Needed: 60 a year of the bar on which a track's front idler slides while a gas spring keeps the track tight. The bar moves with the idler's hub. Distances run along the slide from the idler's axis, in mm, outward positive.

- Hub: a lug from −78 to −60, with an 18 mm bore.
- Fixed foot: two plain bushes for a 20 mm bar, together from −176 to −116 with the idler in mid travel.
- Travel of the hub: −38 to +40. The bar must fill both bushes throughout.
- Load: the spring's push is in line with the track and spares the bar. Up to 600 N acts across the slide at the idler's axis.
- Mud and water reach the bar.

The bushes set the diameter, so I start from ground 20 mm bar and turn only the neck. The running surface needs no machining, but it needs a cover against mud and water that also stands sliding. A thin zinc coat does not: zinc is soft, the bushes rub it off, and the bare steel then rusts and wears them. So the stock is hard-chromed ground bar of 42CrMo4, 20 mm h7 over at least 0.02 mm of chrome, with no zinc. The neck is turned through the chrome and lies covered in the lug; the two bare end faces are painted once the bar is pressed in.

Fully out, the idler's axis is 116 + 40 = 156 mm ahead of the bushes. There 600 N gives 94 N m, and on a 20 mm round (785 mm³) that is 119 MPa. 42CrMo4 carries this with a wide margin.

The neck is 18.06 mm for the 18 mm bore and as long as the lug, 18 mm. It is pressed in until the 20 mm shoulder meets the lug, which sets the position without measuring.

The tail ends at −222. With the hub fully out it stands at −182, still 6 mm behind the rear bush. Small 0.4 mm chamfers lead the ends in.

CAD program (CadQuery, mm):

```python
"""Guide bar."""

import cadquery as cq

TIGHT = 0.06
HUB_LUG_A = (-78, -60)
GUIDE_BAR_D = 20
GUIDE_BAR_NECK = 18
GUIDE_BAR_TAIL = -222


# hard-chromed ground bar, h7 over the chrome, no zinc
result = (
    cq.Workplane("XY")
    .workplane(offset=GUIDE_BAR_TAIL)
    .circle(GUIDE_BAR_D / 2)
    .extrude(HUB_LUG_A[0] - GUIDE_BAR_TAIL)
    .faces(">Z")
    .workplane()
    .circle((GUIDE_BAR_NECK + TIGHT) / 2)
    .extrude(HUB_LUG_A[1] - HUB_LUG_A[0])
    .faces("<Z or >Z")
    .edges()
    .chamfer(0.4)
)
```
